- Closes the rear of an actuator's belt housing, supports the end of its screw shaft and serves as a mounting face.
- Datum: the housing's rim, on the screw axis; y points up to the motor shaft at y = 46 mm, and x to the right as seen from behind.
- Rim: 46 x 92 mm, corners R5, centred at y = 23. M3 threads at x = ±19.5, y = 0 and 46. Dowels of 3 mm stand out 4.5 mm at (3, -19.5) and (0, 65.5).
- Shaft bearing: 12 mm outside, 1 to 5 mm behind the rim. It may sit 0.5 mm further back and must take no thrust. Radial load 65 N.
- The motor's pulley, 25 mm across, reaches 2.2 mm past the rim. The belt, 23.7 mm across its two runs, reaches up to 0.8 mm past it, and the screw's pulley 0.5 mm, or 1 mm where the shaft and its bearing sit further back.
- Customer's bracket: four M5 on a 34 mm square about the screw axis, 390 N either way.
- 5,000 a year, indoors.

A shallow box with bosses, at 5,000 a year, is a die casting: A380 with 2 mm walls, drafted and parted at the rim. Rim, bearing seat and all holes are then machined in one set-up.

The cover is 7.5 mm thick with a 5 mm deep room, which clears the motor's pulley by 2.8 mm. The bearing's 12 mm seat stands in a boss and ends at 5.8 mm. That leaves 0.8 mm behind the bearing, more than the 0.5 mm it may shift, so it takes no thrust. The boss starts 1.5 mm behind the rim, 0.5 mm clear of the screw's pulley at its furthest back. The belt runs between the upper two M5 bosses with 0.6 mm to spare on each side.

The bearing must set the cover's place, so the dowel holes are 3.2 mm: they lead it on and then leave it free to centre. With one dowel 3 mm aside, it goes on one way up only.

The M5 threads run through solid bosses, the full 7.5 mm. The M3 heads sink 3.5 mm into the back, out of a bracket's way, with 4 mm of metal beneath.

The model, in CadQuery:

```python
"""Belt cover."""

from math import radians, tan
import cadquery as cq

CENTRES = 46
EDGE = 0.3
LEAD_IN = 0.5
DRILL_POINT = 140
CAST_DRAFT = 1.5
CORE_DRAFT = 3
CAST_WALL = 2
CAST_FILLET = 0.8
ROOM_R = 1.4
CAST_STOCK = 0.5
BODY_L = 414.5
MOUNT_SQUARE = 34
MOUNT_D = 5
HOLDER_X = 392.5
BUMPER_FLANGE_T = 2
LOCK_RING_L = 6
SHIELD_RELIEF = 0.5
BEARING_Z = BUMPER_FLANGE_T + LOCK_RING_L
BEARING_X = HOLDER_X + BEARING_Z
COLLAR_L = 6
SHAFT_X = BEARING_X - COLLAR_L
SHAFT_PULLEY_END = 40
TAIL_D = 12
TAIL_W = 4
TAIL_RELIEF_D = 10
TAIL_X = SHAFT_X + SHAFT_PULLEY_END
BOX_X = BODY_L
CASE_W, CASE_H, CASE_R = 46, 92, 5
BOX_L = 19
CLEAR = {3: 3.4, 4: 4.5}
COVER_SCREW_D = 3
COVER_SCREW_SPAN = 39
DOWEL_BOSS_W = 6.5
DOWEL_SPAN = 85
DOWEL_ROOM = 5
DOWEL_ASIDE = 3  # the cover goes on one way up only
COVER_X, COVER_T = BOX_X + BOX_L, 7.5
COVER_DEPTH = 5
RECESS_D, RECESS_DEPTH, RECESS_BOSS_W = 8.2, 3.5, 12
MOUNT_BOSS_W, MOUNT_CORE_D = 9, 3.4
TAIL_BOSS_D, TAIL_BOSS_Z = 17, 1.5
COVER_DOWEL_HOLE = 3.2  # the dowels lead the cover onto the tail bearing, and leave it free to centre there
TAIL_FLOAT = 0.8  # room behind the tail bearing, which may sit 0.5 further back and must take no thrust
TAIL_SEAT_Z = TAIL_X + TAIL_W + TAIL_FLOAT - COVER_X
CORNERS = [(x * MOUNT_SQUARE / 2, y * MOUNT_SQUARE / 2) for x, y in ((1, 1), (-1, 1), (-1, -1), (1, -1))]
COVER_SCREWS = [(x * COVER_SCREW_SPAN / 2, y) for x, y in ((1, 0), (-1, 0), (-1, CENTRES), (1, CENTRES))]
DOWELS = [(DOWEL_ASIDE, (CENTRES - DOWEL_SPAN) / 2), (0, (CENTRES + DOWEL_SPAN) / 2)]


def rim(d, z):
    """Selects the round edge about the z axis at this diameter and z."""
    r = d / 2 + 0.1
    return cq.selectors.BoxSelector((-r, -r, z - 0.1), (r, r, z + 0.1), boundingbox=True)


def turned(*points):
    """A solid revolved about z, from (diameter, z) corners."""
    return (
        cq.Workplane("XZ")
        .polyline([(d / 2, z) for d, z in points])
        .close()
        .revolve(360, (0, 0, 0), (0, 1, 0))
    )


def drill_tip(d):
    return d / 2 / tan(radians(DRILL_POINT / 2))


def drilled(d, depth, mouth=EDGE):
    """A drilled hole going up from z = 0, with a chamfered mouth."""
    return turned((0, 0), (d + 2 * mouth, 0), (d, mouth), (d, depth), (0, depth + drill_tip(d)))


def drafted(outline, z0, z1, angle, blend=0.0):
    """The outline drawn from z0 to z1, narrowing by the draft angle, its far edge rounded."""
    up = z1 > z0
    plane = cq.Plane(origin=(0, 0, z0), xDir=(1, 0, 0), normal=(0, 0, 1 if up else -1))
    prism = cq.Workplane(plane).placeSketch(outline).extrude(abs(z1 - z0), taper=angle)
    if blend:
        prism = prism.edges(">Z" if up else "<Z").fillet(blend)
    return prism


def core_pin(d, z0, z1):
    """A cored hole or a boss, d across at z0 and narrower toward z1."""
    return turned((0, z0), (d, z0), (d - 2 * abs(z1 - z0) * tan(radians(CORE_DRAFT)), z1), (0, z1))


def case_outline():
    return (
        cq.Sketch()
        .push([(0, CENTRES / 2)])
        .rect(CASE_W, CASE_H)
        .reset()
        .vertices()
        .fillet(CASE_R)
        .reset()
    )


def cover_room():
    """The room inside the case's wall, less its bosses: on the sides, in the lower corners, and one for each dowel."""
    room_w, room_h = CASE_W - 2 * CAST_WALL, CASE_H - 2 * CAST_WALL
    corner_w = MOUNT_SQUARE + MOUNT_BOSS_W
    corner = cq.Sketch().rect(corner_w, corner_w).vertices().fillet(MOUNT_BOSS_W / 2).reset()
    off_wall = cq.selectors.BoxSelector(
        (-room_w / 2 + 1e-3, (CENTRES - room_h) / 2 + 1e-3, -1),
        (room_w / 2 - 1e-3, (CENTRES + room_h) / 2 - 1e-3, 1),
    )
    return (
        cq.Sketch()
        .push([(0, CENTRES / 2)])
        .rect(room_w, room_h)
        .reset()
        .push([(2 * x, y) for x, y in COVER_SCREWS])
        .slot(COVER_SCREW_SPAN, RECESS_BOSS_W, mode="s")
        .reset()
        .push([(2 * x, y) for x, y in CORNERS[:2]])
        .slot(MOUNT_SQUARE, MOUNT_BOSS_W, mode="s")
        .reset()
        .push([(x, 2 * y - CENTRES / 2) for x, y in DOWELS])
        .slot(DOWEL_SPAN, DOWEL_BOSS_W, angle=90, mode="s")
        .reset()
        .push([(2 * x, 2 * y) for x, y in CORNERS[2:]])
        .each(lambda loc: corner.moved(loc), mode="s")
        .reset()
        .vertices(cq.selectors.InverseSelector(off_wall))
        .fillet(ROOM_R)
        .reset()
    )


def cover_recess(open_sided):
    """Room for a screw's head in the cover's back, drawn for the +x side; each of the upper pair is open toward its own side."""
    if open_sided:
        outline = cq.Sketch().push([(RECESS_D / 2, 0)]).slot(RECESS_D, RECESS_D).reset()
        return drafted(outline, COVER_T, COVER_T - RECESS_DEPTH, CORE_DRAFT)
    return core_pin(RECESS_D, COVER_T, COVER_T - RECESS_DEPTH)


def belt_cover_casting():
    """As it leaves the die, parted at the rim; stock stands on the rim and in the bearing's seat."""
    cover = (
        drafted(case_outline(), -CAST_STOCK, COVER_T, CAST_DRAFT, LEAD_IN)
        .cut(drafted(cover_room(), -CAST_STOCK, COVER_DEPTH, CORE_DRAFT, CAST_FILLET))
        .union(core_pin(TAIL_BOSS_D, COVER_DEPTH, TAIL_BOSS_Z))
        .edges(rim(TAIL_BOSS_D, COVER_DEPTH))
        .fillet(CAST_FILLET)
        .cut(core_pin(TAIL_D - CAST_STOCK, TAIL_BOSS_Z, TAIL_SEAT_Z - CAST_STOCK))
        .cut(core_pin(TAIL_RELIEF_D, TAIL_SEAT_Z - CAST_STOCK, TAIL_SEAT_Z + SHIELD_RELIEF))
    )
    for x, y in CORNERS:
        cover = cover.cut(core_pin(MOUNT_CORE_D, -CAST_STOCK, COVER_T).translate((x, y, 0)))
    for x, y in COVER_SCREWS:
        recess = cover_recess(open_sided=y > 0)
        if x < 0:
            recess = recess.rotate((0, 0, 0), (0, 0, 1), 180)
        cover = cover.cut(recess.translate((x, y, 0)))
    return cover


rim_stock = cq.Workplane("XY", origin=(0, CENTRES / 2, 0)).rect(2 * CASE_W, 2 * CASE_H).extrude(-2 * CAST_STOCK)

cover = (
    belt_cover_casting()
    .cut(rim_stock)
    .cut(cq.Workplane("XY").circle(TAIL_D / 2).extrude(TAIL_SEAT_Z))
    .edges(rim(TAIL_D, TAIL_BOSS_Z))
    .chamfer(EDGE)
    .cut(cq.Workplane("XY").pushPoints(COVER_SCREWS).circle(CLEAR[COVER_SCREW_D] / 2).extrude(COVER_T))
    .cut(cq.Workplane("XY").pushPoints(CORNERS).circle(MOUNT_D / 2).extrude(COVER_T))
)
for x, y in DOWELS:
    cover = cover.cut(drilled(COVER_DOWEL_HOLE, DOWEL_ROOM).translate((x, y, 0)))

result = cover
```
